Between the first and second stages of a planetary gear motor, one piece must take the drive from three planets and pass it to three more. Zero is the next carrier's rear face, rearward positive.

The driven planets lie at 0 to 2 mm: 14 teeth, module 0.6, 20°, profile shift 0.3, on a 9.3 mm orbit. A 16-tooth sun drives them. The driving planets start at 3.65 mm, on three rollers 3.00 mm in diameter and 3.5 mm long, at 9.3 mm radius and 120° apart. The motor pinion, 11 mm across, ends at 3.55 mm and can float 0.2 mm either way.

A fixed ring gear with a 26.3 mm bore surrounds everything. There is no room for a bearing. Expect 1,333 rpm, and at stall 0.42 N m, with 28 N on each driven planet. Grease lubricated. 50,000 a year, no powder press.

Making sun and plate in one piece avoids a joint in a space under 4 mm long. The shape suits metal injection moulding in 42CrMo4, with the pin holes reamed and the sun then hardened.

With no bearing, the part centres itself between its planets. The plate is therefore 25 mm across and clears the ring by 0.65 mm all round. It is 1.5 mm thick. Its 2.98 mm holes grip the rollers by 0.02 mm, and each carries only 420 / (3 × 9.3) = 15 N at stall.

The sun is 2.1 mm long, 0.1 mm more than its planets, so its end touches the next carrier before the planets can be pinched. Its front tooth ends are pointed for assembly.

A recess 12 mm wide and 0.6 mm deep in the rear face keeps the pinion about 0.3 mm away at the end of its float. A 4 mm bore evens the sun's wall for sintering and holds grease.

CAD program (FreeCAD, mm):

```python
"""First carrier. z points to the rear; z = 0 is the plate's front face, 2.15 mm behind the brief's zero."""

import FreeCAD as App
import Part
from FreeCAD import Vector
from math import acos, cos, degrees, pi, radians, sin, tan

BLEND = 0.3
MODULE, PRESSURE_ANGLE = 0.6, 20
SUN_TEETH = 16
SHIFT = 0.3
BACKLASH = 0.04
TIP_RELIEF = 0.06
TOOTH_LEAD = 0.3
SUN_LEAD = 0.3
ORBIT_R, PLANET_ANGLES = 9.3, (0, 120, 240)
NARROW_FACE = 2
SIDE_PLAY = 0.1  # the suns are this much longer, and their ends space the carriers
CARRIER_D = 25
CARRIER_T = 1.5
CARRIER_BORE = 4
PINION_ROOM_D, PINION_ROOM_L = 12, 0.6
PIN_HOLE = 2.98
PIN_EDGE = 0.15


def polar(radius, angle):
    return Vector(radius * cos(radians(angle)), radius * sin(radians(angle)), 0)


def flank(teeth, shift, thinning, low, high, steps=5):
    """(radius, degrees from the tooth's middle) along an involute flank."""
    alpha = radians(PRESSURE_ANGLE)
    pitch_r = MODULE * teeth / 2
    half = (MODULE * (pi / 2 + 2 * shift * tan(alpha)) - thinning) / (2 * pitch_r) + tan(alpha) - alpha
    radii = [low + (high - low) * (k / steps) ** 1.5 for k in range(steps + 1)]
    rolls = [acos(pitch_r * cos(alpha) / r) for r in radii]
    return [(r, degrees(half - tan(roll) + roll)) for r, roll in zip(radii, rolls)]


def spline(points):
    curve = Part.BSplineCurve()
    curve.interpolate(points)
    return curve.toShape()


def toothed(teeth, side, crest_r, floor_r):
    """Teeth with the flank `side`, an arc over each crest and an arc through each floor."""
    pitch = 360 / teeth
    (low, low_angle), (high, high_angle) = side[0], side[-1]
    edges = []
    for middle in [k * pitch for k in range(teeth)]:
        edges += [
            spline([polar(r, middle - angle) for r, angle in side]),
            Part.Arc(polar(high, middle - high_angle), polar(crest_r, middle), polar(high, middle + high_angle)).toShape(),
            spline([polar(r, middle + angle) for r, angle in reversed(side)]),
            Part.Arc(polar(low, middle + low_angle), polar(floor_r, middle + pitch / 2), polar(low, middle + pitch - low_angle)).toShape(),
        ]
    return Part.Wire(edges)


def gear_outline(teeth, lead=0):
    """A shifted spur gear with round roots; one tooth points along +x. At their ends the teeth are lower and thinner by lead."""
    tip = MODULE * (teeth / 2 + 1 + SHIFT) - TIP_RELIEF - lead
    root = MODULE * (teeth / 2 - 1.25 + SHIFT) - lead / 3
    start = MODULE * teeth / 2 * cos(radians(PRESSURE_ANGLE)) + 0.01
    return toothed(teeth, flank(teeth, SHIFT, BACKLASH + lead, start, tip), tip, root)


def pointed_gear(teeth, face, front):
    """Teeth from z = 0 to face, pointed over the length front so that they find their way into mesh."""
    full = gear_outline(teeth).translated(Vector(0, 0, front))
    end = gear_outline(teeth, TOOTH_LEAD)
    gear = Part.Face(full).extrude(Vector(0, 0, face - front))
    return gear.fuse(Part.makeLoft([end, full], True, True)).removeSplitter()


def pin_centres():
    return [polar(ORBIT_R, angle) for angle in PLANET_ANGLES]


def pinion_room():
    """The hollow in the first carrier's rear face that keeps it off the pinion."""
    r, floor = PINION_ROOM_D / 2, CARRIER_T - PINION_ROOM_L
    room = Part.makeCylinder(r, PINION_ROOM_L, Vector(0, 0, floor))
    return room.makeFillet(BLEND, [e for e in room.Edges if e.BoundBox.ZMax < floor + 0.01])


sun_l = NARROW_FACE + SIDE_PLAY
carrier = Part.makeCylinder(CARRIER_D / 2, CARRIER_T)
sun = pointed_gear(SUN_TEETH, sun_l, SUN_LEAD).translated(Vector(0, 0, -sun_l))
carrier = carrier.fuse(sun).removeSplitter()
for centre in pin_centres():
    carrier = carrier.cut(Part.makeCylinder(PIN_HOLE / 2, CARRIER_T, centre))
    edge_base = centre + Vector(0, 0, CARRIER_T - PIN_EDGE)
    carrier = carrier.cut(Part.makeCone(PIN_HOLE / 2, PIN_HOLE / 2 + PIN_EDGE, PIN_EDGE, edge_base))
# keeps the walls even, and holds grease
carrier = carrier.cut(Part.makeCylinder(CARRIER_BORE / 2, sun_l + CARRIER_T, Vector(0, 0, -sun_l)))
carrier = carrier.cut(pinion_room())

result = carrier
Part.show(result)
```
